The carriage of a pallet stacker needs a front wall that pallets come up against. Datum: centre plane and floor, forks lowered.

Two forks, each 180 mm wide at y ±250, have their tops at z 85 and pass below the wall; their outer corners have a 14 mm radius. Welded behind it: ribs at y ±171 and ±329, roller plates at y ±202, a cross rib at z 385 to 398, a beam at z 106 to 125, and a 6.35 mm rim folded at 8 mm inside radius round the outline. Mast rollers behind reach z 555 and must stay off the pallet.

A camera looks out through lenses of 24 mm at y ±22, z 82. An M18 sensor sits at y 0, z 45. The truck can push a pallet with 2.5 kN; each fork brings in 4.4 kN m. 300 a year.

The wall joins the ribs, roller plates and forks, so it is weldable S355, 9.53 mm thick, laser-cut flat. The ribs, the beam and the roller plates behind stiffen it, and it needs no folds.

It is 680 mm wide, flush with the forks' outer sides, and rises to z 563 to cover the rollers. Over the forks it starts at z 85. Between them it drops to z 26 to carry the sensor and give the camera its window of 96 × 40 mm. Its outer corners have a 14.35 mm radius, the outside of the folded rim.

An opening of 250 × 170 mm in the middle takes out 3.1 kg.

Two 6.6 mm holes at y ±250, z 391 hold the plate down while its edges are chamfered. They are then filled with weld and ground flush. A plug weld that carries load through 9.53 mm plate needs a hole of 17.5 mm, so these count for nothing, and fillet welds along the cross rib hold it to the wall.

The model, in FreeCAD:

```python
"""Face plate."""

import math
import FreeCAD as App
import Part
from FreeCAD import Vector

T6 = 6.35
T10 = 9.53
T13 = 12.7
CLEAR = {3: 3.4, 4: 4.5, 5: 5.5, 6: 6.6, 8: 9, 10: 11, 12: 13.5}
FORK_LOW = 85
FORK_WIDTH = 180
FORK_Y = 250
FORK_BEND = 8
CARRIAGE_HALF = FORK_Y + FORK_WIDTH / 2
CARRIAGE_SHOULDER = 449
CARRIAGE_TOP = 563
CARRIAGE_CHAMFER = 30
UPPER_RIB_Z = 385
PALLET_SENSOR = (0, 45)
X = Vector(1, 0, 0)
SIDES = (-1, 1)


def tan(a):
    return math.tan(math.radians(a))


def rounded(points):
    """Lines and corner arcs through points (u, v) or (u, v, corner radius)."""
    spots, corners = [Vector(0, p[0], p[1]) for p in points], []
    for k, (p, here) in enumerate(zip(points, spots)):
        if len(p) < 3 or not p[2]:
            corners.append((here, None, here))
            continue
        back = (spots[k - 1] - here).normalize()
        on = (spots[(k + 1) % len(spots)] - here).normalize()
        half = back.getAngle(on) / 2
        reach = p[2] / math.tan(half)
        middle = here + (back + on).normalize() * (p[2] / math.sin(half) - p[2])
        corners.append((here + back * reach, middle, here + on * reach))
    edges = []
    for k, (start, middle, end) in enumerate(corners):
        if middle is not None:
            edges.append(Part.Arc(start, middle, end).toShape())
        ahead = corners[(k + 1) % len(corners)][0]
        if (ahead - end).Length > 1e-6:
            edges.append(Part.LineSegment(end, ahead).toShape())
    return Part.Wire(edges)


def rect(u0, u1, v0, v1, r=0):
    return [(u0, v0, r), (u1, v0, r), (u1, v1, r), (u0, v1, r)]


def about_u(half):
    """An outline and its mirror image in u."""
    return [*half, *[(-p[0], p[1], *p[2:]) for p in reversed(half)]]


def pad(points, depth):
    """Extrudes an outline in (y, z) toward +x."""
    return Part.Face(rounded(points)).extrude(X * depth)


def holes(spots, along, d, depth):
    return [Part.makeCylinder(d / 2, depth, Vector(*spot), along) for spot in spots]


CARRIAGE_OUTLINE = [(CARRIAGE_HALF, CARRIAGE_SHOULDER), (CARRIAGE_HALF - (CARRIAGE_TOP - CARRIAGE_SHOULDER) * tan(CARRIAGE_CHAMFER), CARRIAGE_TOP)]
FACE_PLUGS = [(0, s * FORK_Y, UPPER_RIB_Z + T13 / 2) for s in SIDES]  # they hold the plate down while its edges are broken, and are then filled with weld; they carry no load

between = FORK_Y - FORK_WIDTH / 2
plate = pad(about_u([(between, 26, 5), (between, FORK_LOW - 4), (CARRIAGE_HALF, FORK_LOW - 4), *[(*p, T6 + 8) for p in CARRIAGE_OUTLINE]]), T10)
for s in SIDES:
    plate = plate.cut(pad(rect(s * between, s * CARRIAGE_HALF, 0, FORK_LOW, T6 + FORK_BEND), T10))
plate = plate.cut(pad(rect(-125, 125, 175, 345, 25), T10))
plate = plate.cut(pad(rect(-48, 48, 62, 102, 6), T10))
plate = plate.cut(holes([(0, *PALLET_SENSOR)], X, 18, T10))
plate = plate.cut(holes(FACE_PLUGS, X, CLEAR[6], T10))

result = plate.removeSplitter()
Part.show(result)
```
